Two 4.4 kg battery packs slide side by side into a drone's bay and need something to come home against, before their plugs reach the socket faces.

- Datum: the bay's centreline on its floor.
- The packs' front faces, when home, lie in one plane across the bay.
- Each front face starts 9 mm from the centreline and 6.6 mm above the floor, or 3.6 mm at a narrow runner in its corner.
- A circuit board stands 17 mm ahead of that plane. Its sockets reach to 3 mm from the plane, from 35 mm above the floor upward.
- The floor is 2 mm sheet with two 3.4 mm holes, 20 mm either side of the centreline and 5 mm ahead of the plane.
- Packs are pushed in by hand, often, and must not be scratched.
- 300 a year.

Both packs stop in the same plane, so one straight bar serves both. I saw it from 10 mm square acetal, which is softer than a metal block against the plastic pack noses and needs no finish.

At 10 mm high it overlaps each front face by at least 3.4 mm and stays well below the sockets. At 64 mm long it reaches 32 mm either side of the centre, so each pack meets it over about 23 mm.

Two M3 threads run right through at ±20 mm, for screws from under the floor. They lie on the bar's middle line, which puts its rear face on the stop plane. Sawing, drilling and tapping are all it needs; a mould would not pay at 300 a year.

CAD program (FreeCAD, mm):

```python
"""Bay stop. The packs come home against it, short of their sockets' faces."""

import FreeCAD as App
import Part
from FreeCAD import Vector

RAIL = 10
STOP_L, STOP_SCREWS = 64, (-20, 20)

stop = Part.makeBox(STOP_L, RAIL, RAIL, Vector(-STOP_L / 2, -RAIL / 2, 0))
for x in STOP_SCREWS:
    stop = stop.cut(Part.makeCylinder(3 / 2, RAIL, Vector(x, 0, 0)))

result = stop
Part.show(result)
```
